When the robot runs its torch into something, the neck is pushed back 4 mm and then lands on this piece. It also keeps the neck's live brass holder away from the aluminium housing.

Positions are along the torch's axis from the wrist's centre. The housing has a 38 mm bore from x = 215 to its front face at 221.5. The holder passes through it, 26 across. The neck's plastic nut cover, 38 across and hollow to 28, waits at 227 and must be stopped at 223. The neck can also tip by 4° about a point at x = 179 and mustn't touch metal.

Expect up to 2.5 kN when it lands, warmth from the torch, and spatter. 400 a year.

It has to insulate, stand heat and take a blow. Phenolic laminate does all three and doesn't soften like most mouldable plastics. It comes as sheet, so turning is enough: from a blank of 10 mm sheet, with its layers square to the axis.

The bore is 33. At the front face a 4° tilt moves the holder 44 × tan 4° = 3.1 mm sideways, and 3.5 is free all round.

A spigot of 38.08 presses into the 38 mm bore. It stops 0.5 short of the bore's inner end, where the housing widens to 44, so nothing keeps the flange from seating. That flange is 44 across and 1.5 thick, and its face at x = 223 leaves the neck its 4 mm.

The cover lands on the inner part of the face, so the load shears through the flange at the bore's edge: 2,500 / (π × 38 × 1.5) = 14 MPa, which the laminate bears easily across its layers. Rolled tube won't do: its layers lie along that very cut, and the flange could split off between them.

The model, in OpenSCAD:

```openscad
// Nose bush. Takes the blow of a crash, and keeps the live holder off the body. z here is the brief's x, from the wrist's centre.

$fn = 96;

BODY_END = 223;
NOSE = 38;
NOSE_BORE = 33;

bore_r = NOSE_BORE / 2;
sleeve_r = NOSE / 2 + 0.04;
flange_r = 22;
flange = 1.5;
length = 7.5;
chamfer = 0.5;

// Half section (r, z)
NOSE_BUSH = [
    [bore_r, BODY_END - length],
    [sleeve_r - chamfer, BODY_END - length],
    [sleeve_r, BODY_END - length + chamfer],
    [sleeve_r, BODY_END - flange],
    [flange_r, BODY_END - flange],
    [flange_r, BODY_END - chamfer],
    [flange_r - chamfer, BODY_END],
    [bore_r, BODY_END]
];

module bush() {
    rotate_extrude()
        polygon(NOSE_BUSH);
}

bush();
```
